The shaft of our servo motor carries the rotor and drives a gearbox. Stations run rearward in mm from the motor's mounting face; keys are to DIN 6885, at 0°.

- Gearbox hub: 38 mm bore, clamped by friction, -80 to -34.
- Lip seal: 45 mm, 1 to 8.
- Front bearing: 45 mm bore, 12 to 31, fixed both ways.
- Rotor core with end plates: 50 mm bore, 47 to 179, fitted from behind; key 14 x 9 x 110, centred at 113.
- Rear bearing: 35 mm bore, 199 to 216.
- Brake hub: 30 mm bore, 216 to 243, held by a circlip; key 8 x 7 x 20, centred at 229.5.
- Encoder hub: 12 mm bore, 14 long, from 277, with an M4 screw into the shaft's end.

Loads: 145 Nm peak at the gearbox, 70 Nm at the brake, 2,000 rpm. 400 a year.

Strength doesn't set the sizes. The 38 mm end twists at 145 Nm / 10.8 cm³ = 13 MPa, and the 26 mm core left under the brake's keyway at 20 MPa for 70 Nm. C45 is enough, with the seal's track hardened.

The hubs and bearings fix most diameters; I add the order of steps. The thickest part, a 56 mm collar from 31 to 47, is the stop for both front bearing and rotor core. From there the shaft only gets thinner both ways, so every piece but one slides on over smaller diameters. The front bearing has to pass the seal's track, which is as thick as its own seat, 45.02 mm; warmed to 100 °C, its bore opens by 0.04 mm and it slides over. A groove ahead of the front bearing takes a circlip, which holds it against the collar. Behind the core the shaft drops to 43 mm, which is the rear bearing's shoulder.

It is turned from both ends, then the keyways are milled, and the seats are ground between centres so that they share one axis. In plain tapped holes, chamfered by only 0.3 mm at 45°, the centres would run on the edge of the thread. So each end has the 60° cone of DIN 332 form D, 18.1 mm wide at the front M12 hole and 6.7 mm at the encoder's M4. Under each cone a short relief keeps the thread clear of the centre. At the M4 it is 3.2 mm deep, so the encoder's screw, which reaches 8 mm into the shaft, grips 4.8 mm of thread. Bearing seats are 0.02 mm over size.

The model, in CadQuery:

```python
"""Motor shaft."""

import math
import cadquery as cq

PRESS = 0.04
SEAT = 0.02
EDGE = 0.5  # chamfers of outlines
LEAD = (1.5, 0.5)  # lead-in for seals and press fits: along, across
DRILL_POINT = 140
PITCH = {3: 0.5, 4: 0.7, 5: 0.8, 6: 1, 8: 1.25, 10: 1.5, 12: 1.75, 16: 2}
GEAR_L = 79
BLOCK_L = 66
ADAPTER_L = 70
S_BLOCK = GEAR_L
S_ADAPTER = S_BLOCK + BLOCK_L
S_MOTOR = S_ADAPTER + ADAPTER_L
FRONT_BEARING = (45, 85, 19)
REAR_BEARING = (35, 72, 17)
CLIP_45 = (42.5, 1.75, 4.7)
CLIP_30 = (28.6, 1.5, 3.5)
CLIP_PLAY = 0.1
MOTOR_SHAFT_D, MOTOR_SHAFT_L = 38, 80
STACK_L = 120
S_STACK = 268
CORE_BORE = 50
BALANCE_T = 6
S_FRONT_BEARING, S_REAR_BEARING, S_BRAKE = 227, 414, 440
BRAKE_L = 48
BRAKE_BORE = 30
BRAKE_HUB_L = 27
S_BRAKE_HUB, S_ENCODER = S_REAR_BEARING + REAR_BEARING[2], S_BRAKE + BRAKE_L
ENCODER_BORE = 12
ENCODER_HUB_AT = 4
ENCODER_STUB = 14
FRONT_SEAT, REAR_SEAT, CORE_SEAT = S_FRONT_BEARING - S_MOTOR, S_REAR_BEARING - S_MOTOR, S_STACK - BALANCE_T - S_MOTOR
CORE_SEAT_END, BRAKE_SEAT = CORE_SEAT + STACK_L + 2 * BALANCE_T + 2, S_BRAKE_HUB - S_MOTOR
ENCODER_SEAT = S_ENCODER + ENCODER_HUB_AT - S_MOTOR
SHAFT_END = ENCODER_SEAT + ENCODER_STUB
SHAFT_OUTSIDE = [(MOTOR_SHAFT_D - SEAT, -MOTOR_SHAFT_L, 1), (MOTOR_SHAFT_D - SEAT, -1), (FRONT_BEARING[0] + SEAT, -1, LEAD), (FRONT_BEARING[0] + SEAT, FRONT_SEAT + FRONT_BEARING[2]),
                 (56, FRONT_SEAT + FRONT_BEARING[2], EDGE), (56, CORE_SEAT), (CORE_BORE + PRESS, CORE_SEAT), (CORE_BORE + PRESS, CORE_SEAT_END, LEAD), (43, CORE_SEAT_END), (43, REAR_SEAT),
                 (REAR_BEARING[0] + SEAT, REAR_SEAT), (REAR_BEARING[0] + SEAT, BRAKE_SEAT - 0.5, LEAD), (BRAKE_BORE - SEAT, BRAKE_SEAT - 0.5), (BRAKE_BORE - SEAT, BRAKE_SEAT + BRAKE_HUB_L + 5, EDGE),
                 (24, BRAKE_SEAT + BRAKE_HUB_L + 5), (24, ENCODER_SEAT, EDGE), (ENCODER_BORE - SEAT, ENCODER_SEAT), (ENCODER_BORE - SEAT, SHAFT_END, EDGE)]
SHAFT_GROOVES = [(CLIP_45[0], FRONT_SEAT - CLIP_45[1] - CLIP_PLAY, FRONT_SEAT), (CLIP_30[0], BRAKE_SEAT + BRAKE_HUB_L, BRAKE_SEAT + BRAKE_HUB_L + CLIP_30[1] + CLIP_PLAY)]
CORE_KEY = (14, 9, 110, 5.5)
CORE_KEY_AT = S_STACK + STACK_L / 2 - S_MOTOR
BRAKE_KEY = (8, 7, 20, 4)
BRAKE_KEY_AT = BRAKE_SEAT + BRAKE_HUB_L / 2
# thread, its depth, counterbore (diameter, depth), mouth of the 60 degree centre cone
ENCODER_THREAD = (4, 10, (4.3, 3.2), 6.7)  # M4 of DIN 332 form D
SHAFT_CENTRE = (12, 28, (13, 9.5), 18.1)  # M12 of DIN 332 form D; the seats are ground between the two cones


def chamfered(corners, before, after):
    """(r, z) points of a turned contour given as (diameter, z, chamfer); before and after are its neighbours."""
    points = [(c[0] / 2, c[1]) for c in (before, *corners, after)]
    out = []
    for k, corner in enumerate(corners, 1):
        r, z = points[k]
        if len(corner) < 3:
            out.append((r, z))
            continue
        along, across = corner[2] if isinstance(corner[2], tuple) else (corner[2], corner[2])
        for r1, z1 in (points[k - 1], points[k + 1]):
            out.append((r + math.copysign(across, r1 - r), z) if z1 == z else (r, z + math.copysign(along, z1 - z)))
    return out


def turned(points):
    """Solid of revolution about Z from its (r, z) half section."""
    return cq.Workplane("XZ").polyline(points).close().revolve(360, (0, 0, 0), (0, 1, 0))


def outer_groove(d, z0, z1):
    return cq.Workplane("XY", origin=(0, 0, z0)).circle(d / 2 + 5).circle(d / 2).extrude(z1 - z0)


def hole_cutter(d, depth, recess, cone):
    """One hole from z = 0 downward: centre cone, counterbore, thread, and the drill's point."""
    wide, deep = recess
    drill = round(d - PITCH[d] + 0.01, 1)
    end = depth + 3 * PITCH[d]
    corners = [(cone, 0), (wide, (wide - cone) / 2 / math.tan(math.radians(30))), (wide, -deep),
               (d, -deep), (d, -depth), (drill, -depth), (drill, -end),
               (0, -end - drill / 2 / math.tan(math.radians(DRILL_POINT / 2)))]
    return turned([(0, 0)] + [(c / 2, z) for c, z in corners])


def keyway(key, shaft_d, z):
    """The cutter of a keyway, from its floor outward, on the +x side of a shaft."""
    floor = cq.Plane(origin=(shaft_d / 2 - key[3], 0, z), xDir=(0, 0, 1), normal=(1, 0, 0))
    return cq.Workplane(floor).slot2D(key[2], key[0]).extrude(key[1])


front, rear = (0, -MOTOR_SHAFT_L), (0, SHAFT_END)
piece = turned([front, *chamfered(SHAFT_OUTSIDE, front, rear), rear])
for groove in SHAFT_GROOVES:
    piece = piece.cut(outer_groove(*groove))

result = (
    piece
    .cut(keyway(CORE_KEY, CORE_BORE, CORE_KEY_AT))
    .cut(keyway(BRAKE_KEY, BRAKE_BORE, BRAKE_KEY_AT))
    .cut(hole_cutter(*SHAFT_CENTRE).rotate((0, 0, 0), (1, 0, 0), 180).translate((0, 0, -MOTOR_SHAFT_L)))
    .cut(hole_cutter(*ENCODER_THREAD).translate((0, 0, SHAFT_END)))
)
```
